Inside a robot's elbow, a Ø22 cable bundle passes through the hollow input of a reducer, which spins at up to 1,800 rpm. A fixed guard has to keep the two apart. It is held by an aluminium wall of the link arm, 14 mm thick, with a bore of Ø42. The wall's outer face has four M5 threads, 10 mm deep, on a circle of Ø58, and the washers of the reducer's screws leave Ø76 free there. Measured from the wall's outer face, the spinning bore, also Ø42, begins at 16 mm and ends at 93 mm, where it widens to Ø76 as far as 108 mm. The bundle twists by about 157° either way as the elbow moves, and rubs on whatever surrounds it. The guard goes in from the outer face, after the joint is assembled. 400 a year are wanted.

The guard has to be thin, stiff and true to the bore, which suits a tube turned from C45 hollow bar in one piece with its flange. Outside it is Ø39, so 1.5 mm stays free all round the spinning bore. The wall is 2 mm, which leaves the bundle a bore of 35 mm to twist in.

The tube reaches 104 mm from the wall's face, 11 mm beyond the end of the Ø42 spinning bore. A spigot of Ø42 x 6 mm, with 0.02 mm of play, centres it in the wall. A flange of Ø72 x 4 mm takes four M5 screws from the outer face. Bought plastic bushes pressed into both ends give the cables a rounded edge.

The part in build123d (millimetres):

```python
"""Elbow sleeve."""

import math
from typing import NamedTuple
from build123d import *

def facing(way, x=0, y=0, z=0):
    """The plane through a point that looks along an axis; its own x is the piece's x (y where it looks along x)."""
    normal = Vector(*[(way[1] == a) * (1 if way[0] == "+" else -1) for a in "XYZ"])
    return Plane((x, y, z), (0, 1, 0) if way[1] == "X" else (1, 0, 0), normal)


def polar(r, angle):
    return r * math.cos(math.radians(angle)), r * math.sin(math.radians(angle))


def ring(pcd, count, start=None):
    """Places on a bolt circle; they straddle the +x axis unless a start angle is given."""
    return [polar(pcd / 2, (180 / count if start is None else start) + 360 * k / count) for k in range(count)]


PITCH = {3: 0.5, 4: 0.7, 5: 0.8, 6: 1, 8: 1.25, 10: 1.5, 12: 1.75, 16: 2, 20: 2.5}
CLEAR = {3: 3.4, 4: 4.5, 5: 5.5, 6: 6.6, 8: 9, 10: 11, 12: 13.5, 16: 17.5, 20: 22}
CENTRE = ((0, 0),)


class Seat(NamedTuple):
    """A bore or spot face with a flat floor: depth below the plane, cleared to over above it, with a lead-in at the plane; keep is a spigot left standing."""
    plane: Plane
    d: float
    depth: float
    at: tuple = CENTRE
    lead: float = 0
    over: float = 0
    keep: float = 0

    def bodies(self):
        r, k = self.d / 2, self.keep / 2
        mouth = [(r, -self.lead), (r + self.lead, 0), (0, 0)] if self.lead else [(r, self.over), (k, self.over)]
        tool = turned([(k, -self.depth), (r, -self.depth), *mouth])
        return [self.plane.location * Pos(*p) * tool for p in self.at]


class Holes(NamedTuple):
    """Holes from a plane: "drill" or "ream" to depth, "tap" to depth with the pilot three pitches deeper, "nut" tapped right through."""
    plane: Plane
    at: tuple
    d: float
    depth: float
    kind: str = "drill"
    over: float = 0
    fine: float = 0

    @property
    def pitch(self):
        return self.fine or PITCH[self.d]

    @property
    def pilot(self):
        """The drill's diameter, and its depth at full diameter."""
        if self.kind in ("tap", "nut"):
            return round((self.d - self.pitch) * 10 + 0.1) / 10, self.depth + (3 if self.kind == "tap" else 2.5) * self.pitch
        return (self.d - 0.2, self.depth + 1) if self.kind == "ream" else (self.d, self.depth)

    def bodies(self):
        (d, deep), r = self.pilot, self.d / 2
        depth = self.depth + (2 * self.pitch if self.kind == "nut" else 0)
        step = [(d / 2, -depth), (r, -depth)] if d < self.d else []
        tool = turned([(0, -deep - d / 2 * math.tan(math.radians(20))), (d / 2, -deep), *step, (r, self.over), (0, self.over)])
        return [self.plane.location * Pos(*p) * tool for p in self.at]


class Flat(NamedTuple):
    """A milled face or pocket: all that lies above the plane within the corners, up to over."""
    plane: Plane
    corners: list
    over: float

    def bodies(self):
        return [prism(self.corners, 0, self.over, self.plane)]


class Notch(NamedTuple):
    """A mastering notch: a 90 degree groove along the plane's x."""
    plane: Plane
    length: float = 6
    depth: float = 1.5

    def bodies(self):
        half, r = self.length / 2, self.depth + 0.2
        groove = prism([(0, -self.depth), (r, 0.2), (-r, 0.2)], -half, half, Plane.YZ)
        return [self.plane.location * groove.fuse(*(turned([(0, -self.depth), (r, 0.2), (0, 0.2)], facing("+Z", x)) for x in (-half, half)))]


class Round(NamedTuple):
    """A turned piece along z from start: its outside and its bore as steps of (diameter, z at which it ends), with chamfered edges."""
    start: float
    outside: list
    inside: list = ()
    edge: float = 0.5

    @property
    def end(self):
        return self.outside[-1][1]

    def line(self, bore=False):
        """The outside or the bore as (r, z) points."""
        steps, out, way = self.inside if bore else self.outside, [], -1 if bore else 1
        for k, (d, z1) in enumerate(steps):
            z0 = steps[k - 1][1] if k else self.start
            a, b = (min(self.edge, way * (d - steps[j][0]) / 5) if 0 <= j < len(steps) else self.edge for j in (k - 1, k + 1))
            a, b = (min(c, (z1 - z0) * 0.4) for c in (a, b))
            out += [(d / 2 - way * a, z0), (d / 2, z0 + a)] if a > 0 else [(d / 2, z0)]
            out += [(d / 2, z1 - b), (d / 2 - way * b, z1)] if b > 0 else [(d / 2, z1)]
        return out

    def section(self):
        return outline(self.line() + (self.line(True)[::-1] or [(0, self.end), (0, self.start)]), Plane.XZ)


def machine(*cuts):
    """Takes the cuts out of the part that is being built: faces (a plane takes off all above it), flats, seats, holes, notches."""
    for cut in cuts:
        if isinstance(cut, Plane):
            split(bisect_by=cut, keep=Keep.BOTTOM)
    for kind in (Flat, Seat, Holes, Notch):
        tools = [body for cut in cuts if isinstance(cut, kind) for body in cut.bodies()]
        if tools:
            add(tools, mode=Mode.SUBTRACT)


def outline(corners, plane=Plane.XY, radius=0):
    """A sketch through corners (x, y) or (x, y, radius), each rounded to its radius."""
    spots, edges, ends = [Vector(*c[:2]) for c in corners], [], []
    for k, corner in enumerate(corners):
        r, here = corner[2] if len(corner) > 2 else radius, spots[k]
        back, on = (spots[k - 1] - here).normalized(), (spots[(k + 1) % len(spots)] - here).normalized()
        half = math.radians(back.get_angle(on)) / 2
        ends.append((here + back * r / math.tan(half), here + (back + on).normalized() * (r / math.sin(half) - r), here + on * r / math.tan(half)) if r else (here,))
    for k, arc in enumerate(ends):
        edges += [Edge.make_three_point_arc(*arc)] if len(arc) > 1 else []
        edges.append(Edge.make_line(arc[-1], ends[(k + 1) % len(ends)][0]))
    return plane * Face(Wire(edges))


def turned(profile, plane=Plane.XY):
    """A body revolved about the plane's normal from a profile of (r, z) or (r, z, fillet)."""
    with BuildPart() as body:
        revolve(outline(profile, Plane.XZ), Axis.Z)
    return plane * body.part.solid()


def prism(corners, z0, z1, plane=Plane.XY):
    return Solid.extrude(outline(corners, plane.offset(z0)), plane.z_dir * (z1 - z0))


def round_piece(shape, *cuts):
    with BuildPart() as piece:
        revolve(shape.section(), Axis.Z)
        machine(*cuts)
    return piece.part


class Reducer(NamedTuple):
    """A hollow reducer: its flange seats on z = 0, the output looks up, the input hub down."""
    od: float
    flange: float
    sunk: float
    screws: tuple  # thread, bolt circle, count
    pilot: float
    depth: float
    nose: float
    nose_z: float
    out: float
    out_z: float
    out_screws: tuple
    bore: float
    hub: float
    hub_z: float
    hub_screws: tuple


PLAY = 0.02
MAIN_UNIT = Reducer(220, 22, 9, (8, 203, 16), 184, 30, 182, 42, 160, 48, (10, 132, 12), 54, 84, -38, (6, 70, 6))
SLEEVE = Round(-4, [(88, 0), (MAIN_UNIT.bore - PLAY, 16), (50, 151)], [(45, 151)], 1)
SLEEVE_HOLES = Holes(facing("-Z", z=SLEEVE.start), ring(72, 4), CLEAR[5], 5)
ELBOW_SLEEVE = Round(-4, [(72, 0), (42 - PLAY, 6), (39, 104)], [(35, 104)], 0.7)
ELBOW_SLEEVE_HOLES = SLEEVE_HOLES._replace(at=ring(58, 4))


def way(place, x=0, y=0, z=1):
    return [round(v, 6) for v in (place * Pos(x, y, z)).position - place.position]


result = round_piece(ELBOW_SLEEVE, ELBOW_SLEEVE_HOLES)
```
